- Right wall of a desktop machine's base, 585 mm long and 108 mm high. 600 a year, indoors.
- Datum: inner face, bottom, front end. x outward, y rearward, z up.
- Inner face: two cross members, M6 at y 60, 80, 430 and 450, z 67, with 5 mm dowels at y 70 and 440; front bracket, M5 at y 19, z 44 and 60; earth screw M4 at y 475, z 16.
- Outer face: column, M6 at y 507.5 and 567.5, z 16 and 67; 5 mm dowels at y 496, z 87 and y 579, z 30.
- Rear wall: M6 at x 12, z 30 and 87.
- Floor: M4 at x 12, y 100, 230, 360 and 490. Feet: M6 at x 12, y 35 and 550.
- Deck sheet, 2 mm, flush with the top: M3 at x -6, y 207.5 and 377.5.
- Cable bush, 28 mm, through at y 537.5, z 55. The column's own bush faces it from outside: its rim, 31 mm across, stands 0.6 mm into the outer face.
- Load: up to 650 N on the feet.

Almost everything here repeats along the length, so the wall is an extrusion: 351 m a year of 6063-T6, sawn, milled on both faces and anodised.

The section is 26 mm wide with two hollow cells. The outer wall is 8 mm thick, because the column's M6 screws thread into it. The inner wall is 6 mm. Screws for the cross members enter from outside through 11 mm bores and seat on that inner wall, so their heads stay inside. The solid bands between and above the cells hold the column's dowels, and their extruded ports are tapped for the rear wall. The bottom is 10 mm thick for the threads of floor and feet.

A ledge, 12 x 5 mm, carries the deck sheet 2 mm below the top. A T-slot runs along the top edge. The cable hole lies in the taller cell and widens to 32 mm in the outer wall.

CAD program (build123d, mm):

```python
"""Right side, drawn where it stands in the machine: the origin is on the bench at mid-width, and the brief's datum lies at x 299, y 0, z 17."""

import math
from collections import namedtuple
from build123d import *

UP = (0, 0, 1)
DOWN = (0, 0, -1)
RIGHT = (1, 0, 0)
BACK = (0, 1, 0)
BOTH = (-1, 1)
HOME = Location()
PITCH = {3: 0.5, 4: 0.7, 5: 0.8, 6: 1.0}
TAP_DRILL = {3: 2.5, 4: 3.3, 5: 4.2, 6: 5.0}
CLEARANCE = {3: 3.4, 4: 4.5, 5: 5.5, 6: 6.6}
COUNTERBORE = {3: 6, 4: 7.5, 5: 9.5, 6: 11}
COUNTERSINK = 2.24  # ISO 10642 head, in thread diameters
DOWEL = {4: (10, 4), 5: (12, 6), 6: (16, 6)}  # ISO 2338 m6: length, and how far it stands out
DOWEL_FIT = 0.02
LEAD_IN = 0.3
Holes = namedtuple("Holes", "kind size way points depth sink", defaults=[0])


def turned(place, way):
    return tuple(round(v, 6) + 0.0 for v in (place * Pos(way)).position - place.position)


def carried(place, point):
    return tuple(round(v, 4) + 0.0 for v in (place * Pos(point)).position)


def mating(holes, places, into, kind, depth, gap=0):
    """The holes in the piece that stands at into, in line with those of the pieces that stand at places."""
    shifts = [into.inverse() * place for place in places]
    exits = [Vector(p) - Vector(holes.way) * (holes.depth + gap) for p in holes.points]
    return Holes(kind, holes.size, turned(shifts[0], holes.way), [carried(s, p) for s in shifts for p in exits], depth)


def pinned(d, way, points, wall=0):
    """The holes that dowels are pressed into: blind, or through a wall."""
    return Holes("ream" if wall else "blind ream", d - DOWEL_FIT, way, points, wall or DOWEL[d][0] - DOWEL[d][1])


def sockets(pins, places, into, wall=0):
    """The holes in the piece at into that slip onto the dowels of the pieces at places."""
    d = round(pins.size)
    facing = pins._replace(size=d + DOWEL_FIT, way=tuple(-v for v in pins.way), depth=0)
    return mating(facing, places, into, "ream" if wall else "blind ream", wall or DOWEL[d][1] + 0.5)


def frame_at(origin, x_dir, z_dir):
    return Location(Plane(origin, x_dir, z_dir))


BASE_HALF, DECK_L, DECK_Z, SHEET_T = 325, 585, 125, 2
FOOT_H = 15
FOOT_Y = (35, 550)
BASE_Z = FOOT_H + SHEET_T
SIDE_W, SIDE_OUTER, SIDE_INNER = 26, 8, 6
SIDE_IN = BASE_HALF - SIDE_W
SIDE_MID = BASE_HALF - 14  # T-slot, screw ports and feet
SIDE_CELLS, SIDE_PORTS = ((27, 39), (55, 93)), (47, 104)
LEDGE_W, LEDGE_T = 12, 5
CROSS_H = 20
CROSS_Y = (70, 440)
CROSS_TOP = 94
DECK_SEAM = 175
REAR_T = 15
ANGLE_T = 4
ANGLE_Z = 69
COLUMN_W = 30
COLUMN_D = 95
COLUMN_Y = 490
COLUMN_INNER = 6
COLUMN_MID = COLUMN_Y + COLUMN_D / 2
COLUMN_PIN_Y = 41.5
HARNESS_D = 28
HARNESS_Z = 72
RIM_ROOM = 4  # a hole that faces a cable bush is so much wider
Y_COVER_HALF = 60
LUG_SHEET = 0.8
AT_CROSS = [Pos(0, y, CROSS_TOP) for y in CROSS_Y]
AT_ANGLES = [Pos(-SIDE_IN, 0, ANGLE_Z), Pos(SIDE_IN, 0, ANGLE_Z) * Rot(0, 180, 0)]
AT_REAR = Pos(0, DECK_L, 0)
AT_FLOOR = Pos(0, 0, FOOT_H)
DECKS = {"Inner": (Y_COVER_HALF, DECK_SEAM), "Outer": (DECK_SEAM, SIDE_IN)}
AT_DECKS = {name: [Pos(s * sum(edges) / 2, DECK_L / 2, DECK_Z - SHEET_T) for s in BOTH] for name, edges in DECKS.items()}
AT_COLUMN = {s: Pos(s * BASE_HALF, COLUMN_MID, 0) for s in BOTH}
AT_SIDE_EARTH = {s: frame_at((s * SIDE_IN, 475, sum(SIDE_CELLS[0]) / 2), BACK, (-s, 0, 0)) for s in BOTH}
CROSS_SCREWS = {s: Holes("counterbore", 6, (s, 0, 0), [(s * BASE_HALF, y + j * 10, CROSS_TOP - CROSS_H / 2) for y in CROSS_Y for j in BOTH],
                         SIDE_W, SIDE_W - SIDE_INNER) for s in BOTH}
REAR_SCREWS = {s: Holes("counterbore", 6, BACK, [(s * SIDE_MID, REAR_T, z) for z in SIDE_PORTS], REAR_T, 7) for s in BOTH}
ANGLE_SIDE_SCREWS = Holes("clear", 5, RIGHT, [(ANGLE_T, 19, s * 8) for s in BOTH], ANGLE_T)
FLOOR_SCREWS = {s: Holes("clear", 4, DOWN, [(s * SIDE_MID, y, 0) for y in range(100, 500, 130)], SHEET_T) for s in BOTH}
FOOT_STUDS = {s: Holes("clear", 6, DOWN, [(s * SIDE_MID, y, 0) for y in FOOT_Y], SHEET_T) for s in BOTH}
DECK_SCREWS = {(name, s): Holes("clear", 3, UP, [(s * (far - near - LEDGE_W) / 2, j * 85, SHEET_T) for j in BOTH], SHEET_T)
               for name, (near, far) in DECKS.items() for s in BOTH}
COLUMN_LOW_SCREWS = {s: Holes("counterbore", 6, (s, 0, 0), [(s * COLUMN_W, j * 30, z) for j in BOTH for z in (33, 84)],
                              COLUMN_W, COLUMN_W - COLUMN_INNER) for s in BOTH}
BOND_SCREW = Holes("clear", 4, UP, [(0, 0, 2 * LUG_SHEET)], 2 * LUG_SHEET)  # through lug and toothed washer
CROSS_PINS = {s: pinned(5, (s, 0, 0), [(s * SIDE_IN, 0, -CROSS_H / 2)]) for s in BOTH}
SIDE_PINS = {s: pinned(5, (s, 0, 0), [(s * BASE_HALF, COLUMN_MID - j * COLUMN_PIN_Y, z) for j, z in zip(BOTH, SIDE_PORTS)]) for s in BOTH}
SIDE_HOLES = {s: [
    CROSS_SCREWS[s], mating(BOND_SCREW, [AT_SIDE_EARTH[s]], HOME, "through thread", SIDE_INNER),
    mating(COLUMN_LOW_SCREWS[s], [AT_COLUMN[s]], HOME, "through thread", SIDE_OUTER),
    mating(ANGLE_SIDE_SCREWS, [AT_ANGLES[s > 0]], HOME, "through thread", SIDE_INNER),
    mating(REAR_SCREWS[s], [AT_REAR], HOME, "thread", 14),
    mating(FLOOR_SCREWS[s], [AT_FLOOR], HOME, "through thread", SIDE_CELLS[0][0] - BASE_Z),
    mating(FOOT_STUDS[s], [AT_FLOOR], HOME, "through thread", SIDE_CELLS[0][0] - BASE_Z),
    SIDE_PINS[s], sockets(CROSS_PINS[s], AT_CROSS, HOME, SIDE_INNER),
    mating(DECK_SCREWS["Outer", s], [AT_DECKS["Outer"][s > 0]], HOME, "through thread", LEDGE_T)] for s in BOTH}


def patch(u0, u1, v0, v1, radius=0, mode=Mode.ADD):
    with Locations(((u0 + u1) / 2, (v0 + v1) / 2)):
        if radius:
            RectangleRounded(abs(u1 - u0), abs(v1 - v0), radius, mode=mode)
        else:
            Rectangle(abs(u1 - u0), abs(v1 - v0), mode=mode)


def rod(d, start, way, length, mode=Mode.ADD):
    with Locations(Plane(start, z_dir=way)):
        Cylinder(d / 2, length, align=(Align.CENTER, Align.CENTER, Align.MIN), mode=mode)


def ports(points, thread):
    with Locations(*points):
        Circle(TAP_DRILL[thread] / 2, mode=Mode.SUBTRACT)


def hole_profile(holes):
    size, depth = holes.size, holes.depth
    r = CLEARANCE[size] / 2 if holes.kind in ("clear", "counterbore", "countersink") else size / 2
    mouth = [(r + LEAD_IN, 0), (r, -LEAD_IN)] if "ream" in holes.kind else [(r, 0)]
    if holes.kind in ("thread", "blind ream"):
        core, run_out = (TAP_DRILL[size] / 2, 2.5 * PITCH[size]) if holes.kind == "thread" else (r, 1)
        return mouth + [(r, -depth), (core, -depth), (core, -depth - run_out), (0, -depth - run_out - core / math.tan(math.radians(70)))]
    if holes.kind == "counterbore":
        mouth = [(COUNTERBORE[size] / 2, 0), (COUNTERBORE[size] / 2, -holes.sink), (r, -holes.sink)]
    if holes.kind == "countersink":
        mouth = [(COUNTERSINK * size / 2, 0), (r, r - COUNTERSINK * size / 2)]
    return mouth + [(r, -depth), (0, -depth)]


def drill(*table):
    for holes in table:
        half = Face(Wire.make_polygon([(r, 0, z) for r, z in [(0, 0)] + hole_profile(holes)]))
        with Locations(*[Plane(p, z_dir=holes.way) for p in holes.points]):
            add(Solid.revolve(half, 360, Axis.Z), mode=Mode.SUBTRACT)


def side_section(s):
    with BuildSketch(Plane.XZ) as section:
        patch(s * SIDE_IN, s * BASE_HALF, BASE_Z, DECK_Z, 0.5)
        patch(s * (SIDE_IN - LEDGE_W), s * SIDE_IN, DECK_Z - SHEET_T - LEDGE_T, DECK_Z - SHEET_T)
        for low, high in SIDE_CELLS:
            patch(s * (SIDE_IN + SIDE_INNER), s * (BASE_HALF - SIDE_OUTER), low, high, 2, Mode.SUBTRACT)
        patch(s * SIDE_MID - 3, s * SIDE_MID + 3, DECK_Z - 3, DECK_Z, mode=Mode.SUBTRACT)  # T-slot, 6 wide
        patch(s * SIDE_MID - 6, s * SIDE_MID + 6, DECK_Z - 9, DECK_Z - 2.5, 1, Mode.SUBTRACT)
        ports([(s * SIDE_MID, z) for z in SIDE_PORTS], 6)
    return section.sketch


s = 1

with BuildPart() as side:
    extrude(side_section(s), DECK_L, dir=BACK)
    rod(HARNESS_D, (s * SIDE_IN, COLUMN_MID, HARNESS_Z), (s, 0, 0), SIDE_INNER, Mode.SUBTRACT)
    rod(HARNESS_D + RIM_ROOM, (s * BASE_HALF, COLUMN_MID, HARNESS_Z), (-s, 0, 0), SIDE_W / 2, Mode.SUBTRACT)
    drill(*SIDE_HOLES[s])

result = side.part
```
